Pulling one plug cuts a drone's battery circuit. The plug's socket must stand where a gloved hand finds it, and this part carries it.

Datum: the middle of the socket, at deck level.

- The socket's seat is 72 mm above the deck.
- The socket rests on a 15 mm wide base. Its tail, 18 x 11 mm with 3 mm corners, reaches 16 mm down into the support.
- Its leads join above the seat, from outside.
- The deck has 3.4 mm holes at (0, 13) and (0, -9) mm, reached from below.
- A hand pulls up with 50 N, or knocks it sideways with 30 N at 80 mm height.
- Light, and safe against rain and vibration.
- 40 a year.

The sideways knock decides the foot, and the socket decides the top, so the post tapers: 22 x 33 mm at the deck, 22 x 15 mm at the seat.

It is hollow with 1.6 mm walls, open below. A solid column would weigh several times more and gain nothing. Sintered PA12 gives this closed, tapering shell in one piece without a core or mould.

- The top is 3.2 mm thick, with an 18.2 x 11.2 mm opening for the tail. That leaves 0.1 mm a side, which sintering can use up, so a tight opening is filed until the tail drops through. The socket must then be bonded round its edge: nothing else holds it down against the 50 N pull.
- Inside the foot, two blocks 11 mm high sit over the deck's holes, with 2.3 mm pilots, 9 mm deep, for tapping screws from below. The blocks' upright edges are rounded by 1 mm: left square, two corners of the block at y = 13 mm would stand up to 0.3 mm out of the post's rounded corners.
- 30 N at 80 mm is 2.4 N m. Across the narrow way the screws have 11 mm of leverage, so each holds about 110 N.

The model, in build123d:

```python
"""Link post. A hollow column that holds the battery link up where a hand finds it.
z from the deck; the brief's datum, the middle of the socket, lies at x = 2, y = 0."""

from build123d import *

Z = Vector(0, 0, 1)
ON = (Align.CENTER, Align.CENTER, Align.MIN)
PILOT = 2.3  # for 2.9 tapping screws


def facing(point, way):
    return Location(Plane(Vector(point), z_dir=Vector(way)))


LINK_AT = (-165, 24)
LINK_Z = 72
LINK_PITCH = 22
LINK_TAIL = (18, 11)
LINK_SCREWS = [(LINK_AT[0] + 2, LINK_AT[1] + 2 + s * LINK_PITCH / 2) for s in (1, -1)]


def holes(points, way, d, depth, mode=Mode.SUBTRACT):
    with Locations(*[facing(p, way) for p in points]):
        Cylinder(d / 2, depth, align=ON, mode=mode)


with BuildPart() as p:
    seats = [(x - LINK_AT[0], y - LINK_AT[1], 0) for x, y in LINK_SCREWS]
    for wall, mode in ((0, Mode.ADD), (1.6, Mode.SUBTRACT)):
        for z, y, length in ((0, 2, LINK_PITCH + 11), (LINK_Z - 2 * wall, 0, 15)):
            with BuildSketch(Plane.XY.offset(z)):
                with Locations((2, y)):
                    RectangleRounded(22 - 2 * wall, length - 2 * wall, 4 - wall)
        loft(mode=mode)
    with BuildSketch():
        with Locations(*seats):
            RectangleRounded(20, 5.8, 1)  # square corners would stand out of the post's round ones
    extrude(amount=11)
    holes(seats, Z, PILOT, 9)
    with BuildSketch(Plane((2, 0, LINK_Z))):
        RectangleRounded(LINK_TAIL[0] + 0.2, LINK_TAIL[1] + 0.2, 3.1)
    extrude(amount=-4, mode=Mode.SUBTRACT)

result = p.part
```
